- Holds the fixed toothed ring of a geared hinge on a space arm, between motor and bearing housing. Datum: the motor-side face, z = 0, on the axis.
- Toothed ring: 85 mm across, z 10 to 20, twelve 4.5 mm holes on a 75 mm circle. A rotating cup 63 mm across passes on through it toward the housing.
- Titanium bearing housing: face at z = 28, bore 88 mm; six M5 threads from 15° and two M3 from 60°, evenly spaced on a 98 mm circle; one 4 mm dowel at 150° on that circle, standing 6 mm proud.
- Motor mount: meets z = 0 with an 85 mm spigot, 2 mm high. Six M5 screws come up through it on the 98 mm circle, from 45°, besides the six that go on to the housing.
- Peak torque 155 N m. The ring's seat must run true to the housing within 0.02 mm, and stay set when the motor is removed.
- Used from -60 to 60 °C; 2 needed a year.

Concentric seats matter most here, so the case is turned from titanium grade 2 bar in two chuckings, the second clocked to the ring's seat. One 85 mm bore, 20 mm deep, centres both the toothed ring and the motor's spigot. An 8 mm web behind it carries twelve M4 threads; at 155 N m each screw holds 344 N. The web's 66 mm bore clears the cup by 1.5 mm.

On the housing side a spigot 2 mm high fits the 88 mm bore with 0.01 mm of play. The outside is 110 mm, which puts the 98 mm screw circle near the middle of a 12.5 mm wall.

A round 4.05 mm hole that lies 0.05 mm off the dowel's radius would keep the spigot out of its bore, so the dowel runs in a radial slot, 5.5 x 4.05 mm, and only clocks it. Two M3 screws, heads sunk 3.5 mm, hold the case to the housing while the motor is off.

The case is titanium because the housing is: aluminium misses the 0.02 mm in the cold. At -60 °C an aluminium spigot shrinks 0.11 mm more than the 88 mm bore, so the play grows to 0.12 mm. The clamped faces slip as they shrink, and the ring's seat can end 0.06 mm off centre, a runout of 0.12 mm. In titanium the play stays at 0.01 mm and costs at most 0.01 mm of runout, which leaves 0.01 mm for the second chucking. The case weighs 536 g, 215 g more than in aluminium.

The motor mount's designer is asked for titanium too, since an aluminium spigot comes 0.10 mm loose in the 85 mm bore at -60 °C. The mount's other spigot, 76 mm across, sits in an aluminium deck that shrinks 0.09 mm more than titanium, so it needs 0.1 mm of play. Titanium conducts only about a tenth as much heat, so the motor's temperature has to be worked out for the new mount.

The part in build123d (millimetres):

```python
"""Gear case, of titanium grade 2: its spigot must shrink as the housing's bore does."""

import math
from types import SimpleNamespace as Sizes
from build123d import *

EDGE, LEAD_IN = 0.3, 0.6  # broken edges; mouths of bores
PILOT_PLAY = 0.05
GEAR_PLAY = 0.01  # each pilot between the splines of a strain wave set is turned to its measured mate: three in a row leave them 0.015 off centre at most, at 20 °C
PITCH = {2: 0.4, 2.5: 0.45, 3: 0.5, 4: 0.7, 5: 0.8, 6: 1}
CLEAR = {2: 2.4, 2.5: 2.9, 3: 3.4, 4: 4.5, 5: 5.5, 6: 6.6}
CAP_HEAD = {2: (3.8, 1.5), 2.5: (4.5, 2), 3: (5.5, 2.5), 4: (7, 3), 5: (8.5, 4), 6: (10, 5)}  # ISO 4762: across, key
DRILL_POINT = 118
BIG = Sizes(
    can=110, top=150, flange=118, flange_h=11, case_h=28, out_z=162,
    cavity=88, spigot_bore=84, ledge=72, ledge_z=60, pot_z=44, pot_h=10,
    bore=80, od=100, width=10, low_z=70, ball=5.5, balls=24, inner_abut=86, outer_abut=94,  # angular contact bearings 71816
    hollow=67, nose=40, ring_bore=62, ring_h=6, retainer_h=4, seal=94, dowel=4,
    gear_z=20, gear_od=85, gear_w=10, gear_pd=63.5, cup_l=21.8, gear_hole=4.5, boss=40, boss_bore=20, boss_hole=4.5, washer_h=2,  # strain wave set, size 25
    hub=25.1, hub_l=15.2, hub_set=4, shaft=11, key=4, end_washer=14, ratio=160, rated=67, peak=155, speed=2.4,
    mount_h=4, mount_pilot=76, waist=28, mount_bore=21, motor_z=-86, foot=46, foot_h=14,
    journal=15, journal_od=24, journal_w=5, collar=17, shank=8, socket=16,  # bearing 6802
    motor=32, motor_l=80, motor_torque=0.07, motor_flange=3, motor_pilot=22, motor_shaft=6, motor_shaft_l=16, set_l=5,
    retainer_screws=(4, 10, 8, 110, 0), ring_screws=(3, 12, 6, 73, 0), pot_screws=(3, 16, 3, 80, 30), cup_screws=(4, 16, 8, 30, 0), cup_pins=(4, 12, 4, 30, 22.5), gear_screws=(4, 16, 12, 75, 0),
    lock_screws=(3, 30, 2, 98, 60), case_pin=(4, 12, 1, 98, 150),  # they keep the gear case on the housing when the motor is off
    case_screws=(5, 40, 6, 98, 15), deck_screws=(5, 20, 6, 98, 45), motor_screws=(3, 8, 4, 39, 45), out_screws=(5, 20, 6, 76, 30), end_screw=(3, 8))
SPIGOT = 2
FLAT = 0.5
CASE_SLOT_ROOM = 1.5  # the gear case's dowel lies in a radial slot, this much longer than itself: it clocks the case, and leaves the centring to the spigot
UP = (0, 0, 1)
DOWN = (0, 0, -1)
AHEAD = (1, 0, 0)


def outline(corners, plane=Plane.XY):
    """A sketch through corners (u, v). A third number rounds the corner to that radius; a negative one chamfers it."""
    points, runs = [Vector(*c[:2]) for c in corners], []
    for k, (p, corner) in enumerate(zip(points, corners)):
        a, b = (points[k - 1] - p).normalized(), (points[(k + 1) % len(points)] - p).normalized()
        r, half = corner[2] if len(corner) > 2 else 0, math.radians(a.get_angle(b)) / 2
        if r > 0:
            runs.append([p + a * (r / math.tan(half)), p + (a + b).normalized() * (r / math.sin(half) - r), p + b * (r / math.tan(half))])
        else:
            runs.append([p - a * r, p - b * r] if r else [p])
    edges = []
    for run, after in zip(runs, runs[1:] + runs[:1]):
        if len(run) > 1:
            edges.append(Edge.make_three_point_arc(*run) if len(run) == 3 else Edge.make_line(*run))
        if (run[-1] - after[0]).length > 1e-6:
            edges.append(Edge.make_line(run[-1], after[0]))
    return plane * Face(Wire(edges))


def section(*corners, edge=EDGE):
    """Half the section of a round piece through corners (diameter, z), its square outside corners broken."""
    points = [(d / 2, z, *rest) for d, z, *rest in corners]
    around = list(zip(points[-1:] + points[:-1], points, points[1:] + points[:1]))
    sense = sum(p[0] * b[1] - b[0] * p[1] for _, p, b in around)
    broken = []
    for a, p, b in around:
        u, v = (p[0] - a[0], p[1] - a[1]), (b[0] - p[0], b[1] - p[1])
        square = abs(u[0] * v[0] + u[1] * v[1]) < 1e-6 and (u[0] * v[1] - u[1] * v[0]) * sense > 0
        broken.append((*p, -edge) if len(p) == 2 and p[0] and square else p)
    return outline(broken, Plane.XZ)


def facing(at, way, x=None):
    """A place whose z points along way."""
    return Location(Plane(origin=at, z_dir=way, x_dir=x))


def circle_of(screws, z, way=UP):
    _, _, count, across, first = screws
    return [Rot(0, 0, first + 360 * k / count) * facing((across / 2, 0, z), way, AHEAD) for k in range(count)]


def sink(places, *corners):
    """Takes a round hollow, given as (diameter, depth), out of the piece at each place."""
    hollow = Solid.revolve(outline([(0, 0), *[(d / 2, -depth) for d, depth in corners]], Plane.XZ), 360, Axis.Z)
    add([hollow.moved(place) for place in places], mode=Mode.SUBTRACT)


def point(d):
    return d / 2 / math.tan(math.radians(DRILL_POINT / 2))


def drilled(places, d, depth, blind=False):
    sink(places, (d, 0), (d, depth), (0, depth + blind * point(d)))


def tapped(places, d, engaged):
    """A blind thread with two pitches to spare, and two more of core hole."""
    core, thread = d - PITCH[d], engaged + 2 * PITCH[d]
    sink(places, (d, 0), (d, thread), (core, thread), (core, thread + 2 * PITCH[d]), (0, thread + 2 * PITCH[d] + point(core)))


def head_room(d):
    return CAP_HEAD[d][0] + 0.5


def counterbored(places, d, floor, depth):
    """For a cap screw whose head bears at the floor."""
    sink(places, (head_room(d), 0), (head_room(d), floor), (CLEAR[d], floor), (CLEAR[d], depth), (0, depth))


def rounded_box(w, h, r, plane=Plane.XY):
    return outline([(-w / 2, -h / 2, r), (w / 2, -h / 2, r), (w / 2, h / 2, r), (-w / 2, h / 2, r)], plane)


def lock_seat(s):
    """How deep the heads of the gear case's own screws lie."""
    return s.lock_screws[0] + FLAT


def case_slot(s):
    """The gear case's slot for its dowel: its place, its sketch and its depth."""
    (d, long, *_), (place,) = s.case_pin, circle_of(s.case_pin, s.case_h)
    return place, rounded_box(d + CASE_SLOT_ROOM, d + PILOT_PLAY, (d + PILOT_PLAY) / 2), long / 2 + 1


s = BIG

cup, spigot, top = round(s.gear_pd + 2), s.cavity - GEAR_PLAY, s.case_h + SPIGOT
pin, slot, slot_depth = case_slot(s)
with BuildPart() as case:
    revolve(section((s.gear_od, 0, -LEAD_IN), (s.can, 0), (s.can, s.case_h), (spigot, s.case_h), (spigot, top), (s.spigot_bore, top), (s.spigot_bore, s.case_h),
                    (cup, s.case_h), (cup, s.gear_z), (s.gear_od, s.gear_z)), Axis.Z)
    drilled(circle_of(s.gear_screws, s.gear_z, DOWN), s.gear_screws[0], s.case_h - s.gear_z)
    drilled(circle_of(s.case_screws, 0, DOWN), CLEAR[s.case_screws[0]], s.case_h)
    tapped(circle_of(s.deck_screws, 0, DOWN), s.deck_screws[0], s.deck_screws[1] / 2 - 1)
    counterbored(circle_of(s.lock_screws, 0, DOWN), s.lock_screws[0], lock_seat(s), s.case_h)
    extrude(pin * slot, slot_depth, dir=DOWN, mode=Mode.SUBTRACT)

result = case.part
```
